- The round top of a robot's turntable, on which a 600 kg rack rests.
- Load: 5.9 kN up to 100 mm off centre, perhaps only near the rim, plus 600 N sideways 500 mm above the deck.
- Datum: turning axis; angles from the zero mark.
- Below: a spacer ring 328 across, whose 219.6 collar rises 2. From 0°, twelve M6 screws on a 306 circle reach the bearing and twelve M5 on a 246 circle hold the ring. One M6 at radius 225, 0°, marks zero. A 2 mm skirt hangs from the rim.
- A camera looks up through the ring's 200 mm opening.
- Above: twelve 4 mm pads, each with M4 screws at radius 226 and 315, the first at 15°. Four 26 mm openings at radius 190, from 60°, take M10 lifting eyes.
- Around: a fixed cover of 345 inner radius; no finger may enter the gap.
- A small hoist must lift the robot.
- 300 a year; coolant drips.

Everything bolts to the middle while the rack may sit on the rim, so the deck is a plate overhanging its 328 mm seat. If the whole load bears at 315 mm radius, the bending at the seat is about 36 N/mm² in a 12 mm plate. The offset and the stop raise one side to about 70 N/mm², far below what 6061-T6 stands.

Steel of that thickness would weigh 30 kg against 10, and the hoist decides for aluminium. I laser the disc from plate, break its upper edges by 0.4 mm and coat it black.

At 680 mm across it leaves 5 mm to the cover. The 220 mm bore drops over the spacer's collar, which centres it. The M6 and M5 screws are countersunk, so their heads lie below the top face. Pad screws, zero mark and lifting eyes thread straight into the plate, where an M10 finds 12 mm of thread.

The model, in CadQuery:

```python
"""Deck."""

import math
import cadquery as cq

DECK_D = 680
DECK_BORE = 220
DECK_T = 12
PADS = 12
PAD_SCREW_R = (226, 315)
DECK_SCREW_R = 153
DECK_HOLE_R = 190
DECK_HOLE_ANGLE = 60
INNER_SCREW_R = 123
EYE_THREAD = 10
ZERO_R = 225
EDGE_BREAK = 0.4  # on cut edges that a hand can meet
CLEAR = {3: 3.4, 4: 4.5, 5: 5.5, 6: 6.6, 8: 9, 10: 11}


def polar(r, angle):
    return r * math.cos(math.radians(angle)), r * math.sin(math.radians(angle))


def ring_of(r, count, start=0):
    return [polar(r, start + 360 * k / count) for k in range(count)]


def countersink(body, points, thread):
    """Clearance holes with the seat of an ISO 10642 head."""
    return body.pushPoints(points).cskHole(CLEAR[thread], 2 * (1.12 * thread + 0.1), 90)


def pad_screws(k=0):
    return [polar(r, 360 / PADS * (k + 0.5)) for r in PAD_SCREW_R]


DECK_SCREWS, INNER_SCREWS, EYES = ring_of(DECK_SCREW_R, PADS), ring_of(INNER_SCREW_R, PADS), ring_of(DECK_HOLE_R, 4, DECK_HOLE_ANGLE)

deck = (
    cq.Workplane("XY")
    .circle(DECK_D / 2)
    .circle(DECK_BORE / 2)
    .extrude(DECK_T)
    .faces(">Z")
    .edges()
    .chamfer(EDGE_BREAK)
    .faces(">Z")
    .workplane(origin=(0, 0, DECK_T))
)
deck = countersink(deck, DECK_SCREWS, 6)
deck = countersink(deck, INNER_SCREWS, 5)
deck = deck.pushPoints(EYES).hole(EYE_THREAD)  # plugged threads for DIN 580 lifting eyes, whose collars seat in the pads' large holes
deck = deck.pushPoints([p for k in range(PADS) for p in pad_screws(k)]).hole(4)
deck = deck.pushPoints([(ZERO_R, 0)]).hole(6)  # the zero mark's screw

result = deck
```
